The fixed plate of a small six-legged positioner carries six strut joints and houses the drive electronics; 300 are needed a year. Seen from above, with the cables leaving at 90°, the joints lie on radius 56.5 mm, 13.5° either side of 30°, 150° and 270°. Each has a Ø4 x 28 pin with its axis in the top face, a joint 16.1 mm long on it, and a fork that swings 6.1 mm below the face. Clamp bars hold the pins by M2.5 x 10 screws from below, gripping 6.5 mm of plate. M4 bench screws pass at 90°, 210° and 330° on Ø120 and Ø88. Two cable glands, M12 x 1.5 and M8 x 1, enter the rim 18 mm apart. A 1.6 mm driver board needs 6 mm below it and a 2 mm cover that stays behind the mounting face. Six flexible circuits pass down to it near the centre. A strut pulls 150 N at its peak.

The M12 gland sets the thickness. With its axis 9.5 mm up, the thread fills 3.5 to 15.5 mm, so 17 mm leaves 1.5 mm above it and 1.2 mm over the cover's recess.

I start from a turned Ø136 ring of 6061-T6. The glands' flat and threads are cut while it is solid, then the board's cavity from below and the joint seats from above. The cavity spreads in three lobes between the joint pairs, where no slots come down, and leaves a 5 mm top.

Each joint slot is 16.2 mm wide and 5.5 mm deep. That depth would stop the fork, so a well goes to 7.5 mm. Half-round grooves take the pins. The clamp screws' counterbores end 6.5 mm under the top face. Three arc slots pass two flexible circuits each, and widen underneath to leave a shoulder for a plug. The cover's recess is 2.3 mm deep, which keeps a 2 mm sheet 0.3 mm behind the face.

CAD program (CadQuery, mm):

```python
"""Base."""

import math
import cadquery as cq

BASE_D, BASE_T, BASE_BORE = 136, 17, 40
BASE_PAIRS = (270, 30, 150)  # middles of the lower joint pairs
PLATFORM_PAIRS = (90, 210, 330)  # middles of the upper joint pairs
BASE_JOINT_R, BASE_JOINT_A = 56.5, 13.5  # radius of a joint, and its angle from the pair's middle
BREAK = 0.3  # lead-in and edge chamfers
SLOT_W = 16.2
BASE_SLOT_DEPTH = 5.5
BASE_SLOT_FROM = 43
WELL_W, WELL_DEPTH, WELL_TO = 13, 7.5, 66.5  # room for the fork under a lower joint
POCKET_R = 3.5  # milled inside corners
PLATE_PIN_D = 4
GROOVE_OUT = 16.5
CLAMP_SCREW_PITCH, CLAMP_SCREW_OUT = 10, 12.5
CLAMP_SCREW_R = 58.5
SCREW_D = 2.5
SCREW_CLEAR = 2.9
SCREW_CBORE = 5.3
SCREW_GRIP = 6.5
MOUNT_D, MOUNT_RADII, MOUNT_BOSS_D = 4.5, (44, 60), 9
FLEX_SLOT_IN, FLEX_SLOT_R, FLEX_SLOT_A, FLEX_SLOT_CORNER = 22.5, 29, 28, 2.2
PLUG_SEAT_R, PLUG_SEAT_A = 30.5, 32  # each arc slot is wider underneath, which leaves a shoulder over its plug
SLOT_PLUG_T = 4
HUB_R, CAVITY_R, CAVITY_TOP = 22, 40, 12  # board cavity
LOBE_W, LOBE_TO, LOBE_CORNER = 46, 57, 5
BOARD_SEAT = 10.5
BOARD_SCREW_AT = (52, 17)
BOARD_PAD = 3.5
SPARE_HOLE_RADII = (62, 42)  # tapped holes beside the glands, in line with the board's screws
SHALLOW_THREAD, SHALLOW_DRILL = 3.5, 4.2  # the inner two lie over the board, and end blind on a flat floor
COVER_D = 132
COVER_RECESS = 2.3
COVER_SCREW_AT = (52.5, 27)
COVER_SCREW_R = 45
BLIND_THREAD, BLIND_DRILL, COVER_THREAD, COVER_DRILL = 4.3, 5, 5, 5.8  # M2.5 blind holes
GLAND_X, GLAND_Z, GLAND_FACE = 9, 9.5, 66.5
GLAND_THREAD, GLAND_DRILL = 2, 4.5  # tapped and drilled past the stud
# x, thread, pitch, stud
DATA_GLAND = (-GLAND_X, 12, 1.5, 10)  # the jacket ends in the body, and only the cores pass the stud
POWER_GLAND = (GLAND_X, 8, 1, 10)  # both studs are long, and line the whole wall


def turned_by(angle, x, y):
    """The point (x, y) of a frame that is turned by angle about z."""
    c, s = math.cos(math.radians(angle)), math.sin(math.radians(angle))
    return x * c - y * s, x * s + y * c


def turned(body, angle):
    """A body turned by angle about z."""
    return body.rotate((0, 0, 0), (0, 0, 1), angle)


def rounded(sketch, corners, r):
    """Fillets the corners of a sketch that lie on the given points."""
    def wanted(vertex):
        c = vertex.Center()
        return any(math.hypot(c.x - x, c.y - y) < 0.01 for x, y in corners)
    return sketch.reset().clean().vertices().filter(wanted).fillet(r).reset()


def tap_drill(d):
    return {1.6: 1.25, 2.5: 2.05, 4: 3.3}[d]


def blind_thread(d, thread, drilled, core=None, point=118):
    """A tapped blind hole down -z, with the drill's point."""
    core = core or tap_drill(d)
    tip = -drilled - core / 2 / math.tan(math.radians(point / 2))
    return (
        cq.Workplane("XZ")
        .polyline([(0, tip), (0.01, tip), (core / 2, -drilled), (core / 2, -thread), (d / 2, -thread), (d / 2, 0), (0, 0)])
        .close()
        .revolve(360, (0, 0), (0, 1))
    )


def joint_angles(pairs, half):
    """Each joint's angle, and its side of the pair."""
    return [(middle + side * half, side) for middle in pairs for side in (-1, 1)]


def clamp_screws(pairs):
    """The eighteen clamp screws of a plate."""
    halves = (-CLAMP_SCREW_PITCH / 2, CLAMP_SCREW_PITCH / 2)
    return ([turned_by(a, CLAMP_SCREW_R + h, 0) for a in pairs for h in halves]
            + [turned_by(a, BASE_JOINT_R + h, side * CLAMP_SCREW_OUT) for a, side in joint_angles(pairs, BASE_JOINT_A) for h in halves])


def pin_grooves():
    """Both round-ended grooves of the pair on +x: from the pair's middle to beyond the side clamps."""
    start = cq.Vector(BASE_JOINT_R / math.cos(math.radians(BASE_JOINT_A)), 0, BASE_T)
    end = cq.Vector(*turned_by(BASE_JOINT_A, BASE_JOINT_R, GROOVE_OUT), BASE_T)
    length = (end - start).Length
    r = PLATE_PIN_D / 2
    half = (
        cq.Workplane(cq.Plane(origin=start, xDir=end - start, normal=(0, 0, 1)))
        .moveTo(-1, 0)
        .lineTo(-1, r)
        .lineTo(length, r)
        .tangentArcPoint((r, -r))
        .close()
        .revolve(360, (0, 0), (1, 0))
        .intersect(cq.Workplane().box(BASE_D, BASE_D, BASE_D, centered=(True, False, True)))
    )
    return half.mirror("XZ", union=True)


def in_lobes(outward, across):
    return [turned_by(a, outward, side * across) for a in PLATFORM_PAIRS for side in (-1, 1)]


def lobe_places(outward, across=0):
    """Places in the three lobes, turned with them."""
    return [cq.Location((*turned_by(a, outward, across), 0), (0, 0, 1), a) for a in PLATFORM_PAIRS]


MOUNT_HOLES = [turned_by(a, r, 0) for a in PLATFORM_PAIRS for r in MOUNT_RADII]
BASE_SCREWS = clamp_screws(BASE_PAIRS)
BOARD_SCREWS = in_lobes(*BOARD_SCREW_AT)
SPARE_HOLES, SHALLOW_HOLES = (in_lobes(r, BOARD_SCREW_AT[1])[:2] for r in SPARE_HOLE_RADII)
COVER_SCREWS = in_lobes(*COVER_SCREW_AT) + [turned_by(a, COVER_SCREW_R, 0) for a in BASE_PAIRS]


def cover_recess():
    recess = (
        cq.Sketch()
        .circle(COVER_D / 2)
        .circle(HUB_R, mode="s")
        .push(MOUNT_HOLES)
        .circle(MOUNT_BOSS_D / 2, mode="s")
        .reset()
        .push(lobe_places(MOUNT_RADII[1] + MOUNT_BOSS_D / 2))
        .rect(MOUNT_BOSS_D, MOUNT_BOSS_D, mode="s")
    )
    across = MOUNT_BOSS_D / 2
    return rounded(recess, in_lobes(math.sqrt((COVER_D / 2) ** 2 - across ** 2), across), POCKET_R)


def board_cavity(pads=False):
    """A ring with three lobes between the joint pairs; with pads, what lies over the board."""
    side = LOBE_W / 2
    cavity = (
        cq.Sketch()
        .circle(CAVITY_R)
        .push(lobe_places(LOBE_TO / 2))
        .rect(LOBE_TO, LOBE_W)
        .reset()
    )
    corners = in_lobes(math.sqrt(CAVITY_R ** 2 - side ** 2), side)
    if pads:
        pad_x, pad_y = BOARD_SCREW_AT[0] - BOARD_PAD, BOARD_SCREW_AT[1] - BOARD_PAD
        for s in (-1, 1):
            cavity = (
                cavity.push(lobe_places(pad_x + LOBE_W / 4, s * (pad_y + LOBE_W / 4)))
                .rect(LOBE_W / 2, LOBE_W / 2, mode="s")
                .reset()
            )
        corners += in_lobes(pad_x, side) + in_lobes(pad_x, pad_y) + in_lobes(LOBE_TO, pad_y)
    else:
        corners += in_lobes(LOBE_TO, side)
    cavity = rounded(cavity, corners, POCKET_R if pads else LOBE_CORNER)

    cavity = cavity.push(MOUNT_HOLES).circle(MOUNT_BOSS_D / 2, mode="s")
    across = math.sqrt((MOUNT_BOSS_D / 2) ** 2 - (MOUNT_RADII[1] - LOBE_TO) ** 2)
    cavity = rounded(cavity, in_lobes(LOBE_TO, across), POCKET_R)
    return cavity.circle(HUB_R, mode="s")


SLOT_L = BASE_D / 2 + SLOT_W / 2 - BASE_SLOT_FROM


def base_slot():
    """The slot of a lower joint on +x; it runs out through the rim."""
    return (
        cq.Workplane(origin=(BASE_SLOT_FROM + SLOT_L / 2, 0, BASE_T - BASE_SLOT_DEPTH))
        .rect(SLOT_L, SLOT_W)
        .extrude(BASE_SLOT_DEPTH)
        .edges("|Z")
        .fillet(POCKET_R)
    )


def lead_in():
    """The chamfer round a slot's mouth: it leads the joint in."""
    flare = 2 * BREAK  # runs on above the plate
    return (
        cq.Workplane(origin=(BASE_SLOT_FROM + SLOT_L / 2, 0, BASE_T - BREAK))
        .rect(SLOT_L + 2 * flare, SLOT_W + 2 * flare)
        .extrude(1)
        .edges("|Z")
        .fillet(POCKET_R + flare)
        .faces("<Z")
        .edges()
        .chamfer(flare)
    )


def base_well():
    return (
        cq.Workplane(origin=((BASE_SLOT_FROM + 1 + WELL_TO) / 2, 0, BASE_T - WELL_DEPTH))
        .slot2D(WELL_TO - BASE_SLOT_FROM - 1, WELL_W)
        .extrude(WELL_DEPTH)
    )


def flex_slot(r=FLEX_SLOT_R, half_angle=FLEX_SLOT_A, corner=FLEX_SLOT_CORNER):
    """An arc slot on +x for two flexible circuits."""
    sides = [turned_by(side * half_angle, 2 * r, 0) for side in (-1, 1)]
    slot = (
        cq.Sketch()
        .circle(r)
        .circle(FLEX_SLOT_IN, mode="s")
        .polygon([(0, 0), *sides, (0, 0)], mode="i")
    )
    corners = [turned_by(side * half_angle, x, 0) for side in (-1, 1) for x in (FLEX_SLOT_IN, r)]
    return rounded(slot, corners, corner)


def plug_seat():
    return flex_slot(PLUG_SEAT_R, PLUG_SEAT_A, POCKET_R)


base = (
    cq.Workplane()
    .circle(BASE_D / 2)
    .circle(BASE_BORE / 2)
    .extrude(BASE_T)
    .faces("|Z")
    .edges()
    .chamfer(BREAK)
)
base = base.cut(cq.Workplane().placeSketch(cover_recess()).extrude(COVER_RECESS))
base = base.cut(cq.Workplane().placeSketch(board_cavity()).extrude(BOARD_SEAT))
base = base.cut(cq.Workplane().placeSketch(board_cavity(pads=True)).extrude(CAVITY_TOP))

slot, well, mouth = base_slot(), base_well(), lead_in()
for a, _ in joint_angles(BASE_PAIRS, BASE_JOINT_A):
    base = base.cut(turned(slot, a)).cut(turned(well, a)).cut(turned(mouth, a))

grooves = pin_grooves()
for a in BASE_PAIRS:
    base = base.cut(turned(grooves, a))

flex = cq.Workplane(origin=(0, 0, CAVITY_TOP)).placeSketch(flex_slot()).extrude(BASE_T - CAVITY_TOP)
seat = cq.Workplane(origin=(0, 0, CAVITY_TOP)).placeSketch(plug_seat()).extrude(SLOT_PLUG_T)
for a in PLATFORM_PAIRS:
    base = base.cut(turned(flex, a)).cut(turned(seat, a))

base = base.cut(cq.Workplane().pushPoints(MOUNT_HOLES).circle(MOUNT_D / 2).extrude(BASE_T))
base = base.cut(cq.Workplane().pushPoints(BASE_SCREWS).circle(SCREW_CBORE / 2).extrude(BASE_T - SCREW_GRIP))
base = base.cut(cq.Workplane().pushPoints(BASE_SCREWS).circle(SCREW_CLEAR / 2).extrude(BASE_T))
base = base.cut(cq.Workplane().pushPoints(BOARD_SCREWS[:2]).circle(SCREW_D / 2).extrude(BASE_T))

shallow = blind_thread(SCREW_D, SHALLOW_THREAD, SHALLOW_DRILL, point=180)
for x, y in SHALLOW_HOLES:
    base = base.cut(shallow.translate((x, y, BASE_T)))

blind = blind_thread(SCREW_D, BLIND_THREAD, BLIND_DRILL)
for x, y in SPARE_HOLES:
    base = base.cut(blind.translate((x, y, BASE_T)))
blind_up = blind.rotate((0, 0, 0), (1, 0, 0), 180)
for x, y in BOARD_SCREWS[2:]:
    base = base.cut(blind_up.translate((x, y, BOARD_SEAT)))

cover_hole = blind_thread(SCREW_D, COVER_THREAD, COVER_DRILL).rotate((0, 0, 0), (1, 0, 0), 180)
for x, y in COVER_SCREWS:
    base = base.cut(cover_hole.translate((x, y, COVER_RECESS)))

base = base.cut(
    cq.Workplane().box(BASE_D, BASE_D, BASE_D, centered=(True, False, True)).translate((0, GLAND_FACE, 0))
)
for x, thread, pitch, stud in (DATA_GLAND, POWER_GLAND):
    gland_hole = blind_thread(thread, stud + GLAND_THREAD, stud + GLAND_DRILL, thread - pitch)
    base = base.cut(gland_hole.rotate((0, 0, 0), (1, 0, 0), -90).translate((x, GLAND_FACE, GLAND_Z)))

result = base
```
